Behind a drone's fuel tank, an opening in the fuselage's back gives access to the avionics and needs a cover, 40 a year. In mm, with x aft of the nose and z above ground, the opening runs from x 1,565 to 1,800 and down both sides to z 582, with 24 mm corners; the cover must lie flush with a body whose half width/belly/back are 176/361/660 at x 1,600 and 149/361/631 at x 1,900. A ledge laps 10 mm under the seam and is bedded on silicone, four 2.9 mm tapping screws enter it square to the skin at x 1,615 and 1,750, z 592, and the cover has to keep out rain and steady the opening in a hard landing.

The cover continues a doubly curved body, so it is formed from ASA sheet in a hollow tool, with the outer face against the tool. That face decides whether it lies flush. The wall is 1.85 mm.

It is one arch from sill to sill, about 270 mm wide and 70 mm high. Reaching down both sides makes it stiff without ribs, and lets the screws work across the opening, where they hold the two sills at their distance.

I trim it 1 mm inside the opening all round. That gap takes the scatter of two formed edges and is filled by the silicone on the ledge. The corners follow the opening at 23 mm and are cut level, straight across the body, through the whole wall, which keeps the gap even. Cut upright through the sloping wall, they would hold 23 mm on the inner face only, and on the outer face the gap would grow to about 4 mm at the foot of each corner. The four holes are 3.2 mm, which leaves the 2.9 mm screws 0.3 mm to find the ledge's holes.

The part in build123d (millimetres):

```python
"""Bay hatch."""

import math
from functools import cache
from build123d import *

RIM = 0.09  # the screws' places lie so far outside the skin
SEAM = 1  # gap round hatches and covers
LENGTH = 2566
HULL_WALL = 1.85
HULL = [  # x, half width, belly, back
    (0, 0, 471, 471), (25, 44, 424, 514), (80, 82, 390, 553), (170, 121, 371, 603), (300, 159, 364, 653),
    (500, 194, 362, 693), (750, 210, 361, 712), (1000, 211, 361, 710), (1300, 198, 361, 690),
    (1600, 176, 361, 660), (1900, 149, 361, 631), (2200, 122, 365, 610), (LENGTH, 90, 378, 588)]
HULL_WAIST = 0.355  # height of the widest line, as a share of the depth
HULL_FULL = (2.1, 3.4)  # fullness above and below it
DRAFT = math.tan(math.radians(2))  # of the belly
NOSE_END = 130
SILL = 545
HATCH = (NOSE_END, 1065, SILL, 40)  # front, rear, sill, corner
BAY_HATCH = (1565, 1800, 582, 24)
LATCH_X = 962
LATCH_SCREWS = 22
KEEPER_Z = 560
BAY_SCREWS = [(x, BAY_HATCH[2] + 10) for x in (BAY_HATCH[0] + 50, BAY_HATCH[1] - 50)]


def through(rows, at):
    """The values at a station, on a smooth curve through the rows that never overshoots them."""
    k = max(0, min(len(rows) - 2, sum(row[0] <= at for row in rows) - 1))
    step = rows[k + 1][0] - rows[k][0]
    t, values = (at - rows[k][0]) / step, []
    for i in range(1, len(rows[0])):
        spans = [(rows[j + 1][0] - rows[j][0], rows[j + 1][i] - rows[j][i]) for j in (max(k - 1, 0), k, min(k + 1, len(rows) - 2))]
        p, q = (3 * (g + h) / ((2 * h + g) * g / a + (h + 2 * g) * h / b) if a * b > 0 else 0 for (g, a), (h, b) in zip(spans, spans[1:]))
        values.append((1 + 2 * t) * (1 - t) ** 2 * rows[k][i] + t * t * (3 - 2 * t) * rows[k + 1][i] + step * t * (1 - t) * ((1 - t) * p - t * q))
    return values


def spaced(a, b, count):
    return [a + (b - a) * k / count for k in range(count + 1)]


def crossing(function, a, b, halvings=26):
    """Where the function passes through zero between a and b."""
    sign = function(b) > 0
    for _ in range(halvings):
        a, b = (a, (a + b) / 2) if (function((a + b) / 2) > 0) == sign else ((a + b) / 2, b)
    return (a + b) / 2


def facing(point, way, across=None):
    """The place at a point whose z axis looks that way."""
    return Location(Plane(tuple(point), x_dir=across, z_dir=tuple(way)))


def opposite(place):
    """The same place on the port side, for a piece that is symmetric in its y, or mirrored."""
    plane = Plane(place)
    origin, x, z = ((v.X, -v.Y, v.Z) for v in (plane.origin, plane.x_dir, plane.z_dir))
    return facing(origin, z, x)


def both(*places):
    """Those places to starboard, then to port."""
    return [*places, *map(opposite, places)]


def rod(start, way, diameter, length):
    return Solid.make_cylinder(diameter / 2, length, Plane(tuple(start), z_dir=tuple(way)))


def spline(points, closed=False):
    points = [Vector(p) for p in points]
    tangents = [(points[1] - points[-1]) / 2] * 2 if closed else None
    return Edge.make_spline(points + points[:closed], tangents, parameters=list(range(len(points) + closed)), scale=False)


def moved(point, station, u, depth):
    """A section's point, moved to its left by depth as measured square to the surface."""
    at, drop, n, m = station, 0, 0, 0
    for _ in range(3 if depth else 0):
        (a, b), (c, d), (e, f), (g, h) = point(at, u - 1e-4), point(at, u + 1e-4), point(at - 0.1, u), point(at + 0.1, u)
        n, m = ((b - d) / math.hypot(c - a, d - b), (c - a) / math.hypot(c - a, d - b))
        slope = ((g - e) * n + (h - f) * m) / 0.2
        drop = depth / math.hypot(1, slope)
        at = station + slope * drop
    a, b = point(at, u)
    return a + n * drop, b + m * drop


def oval(half, low, waist, high, full, drafts, turn):
    """A point (y, z) of a fuselage section; turn counts from the port side, through the belly."""
    c, s = -math.cos(turn * math.tau), -math.sin(turn * math.tau)
    power = full[s < 0]
    r = (abs(c) ** power + abs(s) ** power) ** (-1 / power)
    y = half * r * c
    return y, waist + r * s * ((high - waist if s > 0 else waist - low) - drafts[s < 0] * abs(y))


@cache
def hull_section(x):
    half, low, high = through([(math.sqrt(row[0]), *row[1:]) for row in HULL], math.sqrt(x))
    return half, low, low + HULL_WAIST * (high - low), high, HULL_FULL, (0, DRAFT)


def girth(section, x, depth, turns):
    return [(x, *moved(lambda at, turn: oval(*section(at), turn), x, turn, depth)) for turn in turns]


def whole_body(section, places, depth=0.0):
    """A length of the fuselage, depth under its surface."""
    sections = [Face(Wire([spline(girth(section, x, depth, spaced(0.25, 1.25, 48)[:-1]), True)])) for x in places]
    with BuildPart() as body:
        loft(sections)
    return body.part


def hull_length(front, rear, depth=0.0):
    return whole_body(hull_section, [t * t for t in spaced(math.sqrt(front), math.sqrt(rear), 4 + round((rear - front) / 70))], depth)


def hatch_body(hatch, depth=0.0):
    """The length of the fuselage that a hatch is cut from."""
    return hull_length(hatch[0] - 20 - round(depth), hatch[1] + (100 if hatch is HATCH else 20) + round(depth), depth)


def hull_gap(point):
    """About how far a point of the airframe lies outside the fuselage."""
    def level(x, y, z):
        half, low, waist, high, full, _ = hull_section(x)
        power = full[z < waist]
        return (abs(y / half) ** power + abs((z - waist) / (high - waist if z > waist else waist - low - DRAFT * abs(y))) ** power) ** (1 / power) - 1
    x, y, z = point
    here = level(x, y, z)
    return here / math.hypot(level(x + 0.1, y, z) - here, level(x, y + 0.1, z) - here, level(x, y, z + 0.1) - here) / 10


def hull_side(x, z, depth=0.0):
    """y of the fuselage's side, depth under its surface."""
    return crossing(lambda y: hull_gap((x, y, z)) + depth, 1, 300)


def on_hull(x, z):
    """The place on the starboard side whose z looks out and whose x runs up the side."""
    point = Vector(x, hull_side(x, z, -RIM), z)
    up, aft = (Vector(x + a, hull_side(x + a, z + b), z + b) - Vector(x - a, hull_side(x - a, z - b), z - b) for a, b in ((0, 1), (1, 0)))
    return facing(point, up.cross(aft), up)


def bores(holes):
    """Those holes as solids that pass through a skin."""
    return [rod(Vector(point) - Vector(way) * d * 0.7, way, d, 1.4 * d + 4).rotate(Axis(point, way), 90) for point, way, d in holes]


def hatch_blank(hatch):
    outer, inner = hatch_body(hatch), hatch_body(hatch, HULL_WALL)
    with BuildPart() as blank:
        add(outer)
        add(inner, mode=Mode.SUBTRACT)
    return blank.part


def hatch_outline(hatch):
    """A hatch's edge with its rounded corners as (x, z), seen from the side like its opening."""
    front, rear, sill, corner = hatch
    with BuildSketch() as outline:
        with Locations(((front + rear) / 2, sill + 150)):
            Rectangle(rear - front - 2 * SEAM, 300 - 2 * SEAM)
        fillet(outline.vertices().sort_by(Axis.X)[2 * (front == NOSE_END):], corner - SEAM)
    return outline.sketch


def hatch_holes(hatch):
    if hatch is HATCH:
        places = both(*(on_hull(LATCH_X, KEEPER_Z) * Pos(0, way * LATCH_SCREWS / 2, 0) for way in (-1, 1)))
    else:
        places = both(*(on_hull(x, z) for x, z in BAY_SCREWS))
    return [(tuple(place.position), tuple(-Plane(place).z_dir), 3.2) for place in places]


hatch = BAY_HATCH

blank, outline, holes = hatch_blank(hatch), hatch_outline(hatch), bores(hatch_holes(hatch))
with BuildPart() as cover:
    add(blank)
    extrude(Plane.XZ * outline, amount=300, both=True, mode=Mode.INTERSECT)  # level, straight across the body
    add(holes, mode=Mode.SUBTRACT)

result = cover.part
```
